A safety scanner looks out through a horizontal slot in the front of a vehicle's aluminium shell. This part closes the slot from below. Positions are from the vehicle's centre, y forward.

- Shell wall: 3 mm thick; its inner face is at y = 497 mm in the middle and curves back round 127 mm corners.
- The slot's back wall reaches down to this part's level, with its front face at y = 427 mm.
- Scanner: a head of 68 mm, centred at y = 450 mm, passes up through this level. It stands on the frame, and the shell is lowered over it.
- The scanner's case ends 6 mm below the slot's lower edge.
- No load but cleaning and knocks; painted with the shell.
- 200 a year.

There is little to carry, so a flat sheet is enough. I use 5052-H32, which welds to the shell without trouble, in 3.04 mm. That leaves 3 mm between its underside and the scanner's case.

The outline follows the wall's inner face from one corner round to the other, so the laser-cut edge locates itself for welding. It is about 650 mm wide and 70 mm deep.

The scanner's head needs a notch. It is 74 mm wide with a round front end, 3 mm clear all round, so that the shell can come down over the head without touching the optics. The head reaches behind the sheet's rear edge, so the notch is open there. In front of it a bridge of 10 mm remains, which the weld to the wall supports.

The part in build123d (millimetres):

```python
"""Slot floor."""

from functools import cache
from math import asin, atan2, cos, hypot, pi, sin
from build123d import *

SKIN = 3.04
LENGTH = 1000
WIDTH = 690
CORNER_R, BOW_R = 130, 3500
BOW_FLAT = 3.2  # straight between two rolled radii
CORNER_X = WIDTH / 2 - CORNER_R
BOW_ANGLE = asin(CORNER_X / hypot(BOW_R - CORNER_R, BOW_FLAT)) - atan2(BOW_FLAT, BOW_R - CORNER_R)
BOW_Y = LENGTH / 2 - BOW_R
CORNER_Y = BOW_Y + (BOW_R - CORNER_R) * cos(BOW_ANGLE) - BOW_FLAT * sin(BOW_ANGLE)
SLOT_BACK_Y = 424
SCANNER_W = 80
SCANNER_HEAD = 68
SCANNER_GAP = 3
SCANNER_Y = 450


def end_line(inset, from_y):
    """The shell's plan round the front end, from the right side to the left, inset from its outer face."""
    r, s, c = CORNER_R - inset, sin(BOW_ANGLE), cos(BOW_ANGLE)
    right = [(CORNER_X + r, from_y), (CORNER_X + r, CORNER_Y), (CORNER_X + r * cos(pi / 4), CORNER_Y + r * sin(pi / 4)), (CORNER_X + r * s, CORNER_Y + r * c), ((BOW_R - inset) * s, BOW_Y + (BOW_R - inset) * c)]
    left = [(-x, y) for x, y in right[::-1]]
    with BuildLine() as line:
        Line(*right[:2])
        ThreePointArc(*right[1:4])
        Line(*right[3:])
        ThreePointArc(right[4], (0, LENGTH / 2 - inset), left[0])
        Line(*left[:2])
        ThreePointArc(*left[1:4])
        Line(*left[3:])
    return line.wire()


@cache
def plan(inset, z=0):
    front = end_line(inset, 0)
    with BuildSketch(Plane.XY.offset(z)) as outline:
        with BuildLine():
            add(front)
            mirror(front, Plane.XZ)
        make_face()
    return outline.sketch


def scanner_notch():
    """Open to the rear: the shell is lowered over the scanner's head."""
    with BuildSketch() as notch:
        with Locations((0, SCANNER_Y - SCANNER_W / 2)):
            SlotCenterToCenter(SCANNER_W, SCANNER_HEAD + 2 * SCANNER_GAP, rotation=90)
    return notch.sketch


with BuildPart() as plate:
    with BuildSketch():
        add(plan(SKIN))
        with Locations((0, SLOT_BACK_Y + SKIN + 50)):
            Rectangle(WIDTH, 100, mode=Mode.INTERSECT)
        add(scanner_notch(), mode=Mode.SUBTRACT)
    extrude(amount=SKIN)

result = plate.part
```
